A terminal box travels with the drive of a robot track and has to stand upright on the drive's gearbox. Design what holds it. Heights are from the gearbox's top face.

- Gearbox: two M8 threads, 16 mm deep, 90 mm apart. On one side, 74 mm from the middle of the pair, its mounting flange stands 25 mm above the top face.
- Box: 290 mm high, 200 wide, 110 deep, 3.6 kg. Its underside is at 40 mm. Its back lies 58 mm behind the line of the M8 threads, so it hangs over them.
- Box fixing: four M6 threads in its back, 90 mm apart across and 220 mm in height, centred at 190 mm and sideways on the middle of the M8 pair.
- A person presses a switch on the box's front, 274 mm up, with up to 100 N.
- Stops of 25 m/s² along the line of the M8 threads.
- Coolant mist; hands reach round the edges.
- 400 a year.

One bent strip does the job: a foot under the box and an upright behind it. It is laser-cut from 4 mm S235, bent once with a 6 mm inner radius, and zinc plated against the mist.

The hand on the switch is the governing load. 100 N at 274 mm gives 27 N m at the bend. A strip 140 mm wide and 4 mm thick has a section modulus of 373 mm³, so the stress is 73 MPa. The hard stops act along the strip's width, where it is far stiffer.

The foot reaches 70 mm to each side of the middle of the M8 pair, so it clears the gearbox's flange by 4 mm. It has two 9 mm holes. Its screws go in first, while the space above is open; the box then covers them. The box is screwed on from behind through four 6.6 mm holes, so nobody has to open it. The upright ends at 345 mm, 45 mm above the upper holes. The cut edges all round the strip are broken 0.4 mm; those of the holes stay as cut, under the screws' heads.

The model, in OpenSCAD:

```openscad
// Box stand.

$fn = 96;

SIDES = [1, -1];
EDGE_BREAK = 0.4;  // on the cut edges that a hand meets
eps = 0.01;

function grid(across, along, about = [0, 0]) =
    [for (i = SIDES, k = SIDES) [about[0] + i * across / 2, about[1] + k * along / 2]];

// a bent strip: its middle line in XZ, its width along Y
path = [[90, 2], [0, 2], [0, 345]];
thickness = 4;
width = 140;
bend = 2 * thickness;  // radius of the middle line

BOX_STAND_SCREWS = [[60, 45], [60, -45]];
BOX_SCREWS = grid(90, 220, [0, 190]);
BOX_STAND_SCREW_D = 9;
BOX_SCREW_D = 6.6;

// Cross-section of the strip with broken edges
module section() {
    hull() {
        square([thickness - 2 * EDGE_BREAK, width], center = true);
        square([thickness, width - 2 * EDGE_BREAK], center = true);
    }
}

// Straight length of strip along Z, its far end broken all round
module leg(length) {
    translate([0, 0, -eps])
        hull() {
            linear_extrude(length + eps - EDGE_BREAK)
                section();
            linear_extrude(length + eps)
                square([thickness - 2 * EDGE_BREAK, width - 2 * EDGE_BREAK], center = true);
        }
}

module fold() {
    corner = path[1];

    // foot
    translate([corner[0] + bend, 0, corner[1]])
        rotate([0, 90, 0])
            leg(path[0][0] - corner[0] - bend);

    // upright
    translate([corner[0], 0, corner[1] + bend])
        leg(path[2][1] - corner[1] - bend);

    // bend
    translate([corner[0] + bend, 0, corner[1] + bend])
        rotate([90, 0, 0])
            rotate([0, 0, 180])
                rotate_extrude(angle = 90)
                    translate([bend, 0])
                        section();
}

difference() {
    fold();

    for (p = BOX_STAND_SCREWS)
        translate([p[0], p[1], -eps])
            cylinder(d = BOX_STAND_SCREW_D, h = thickness + 2 * eps);

    for (p = BOX_SCREWS)
        translate([-thickness / 2 - eps, p[0], p[1]])
            rotate([0, 90, 0])
                cylinder(d = BOX_SCREW_D, h = thickness + 2 * eps);
}
```
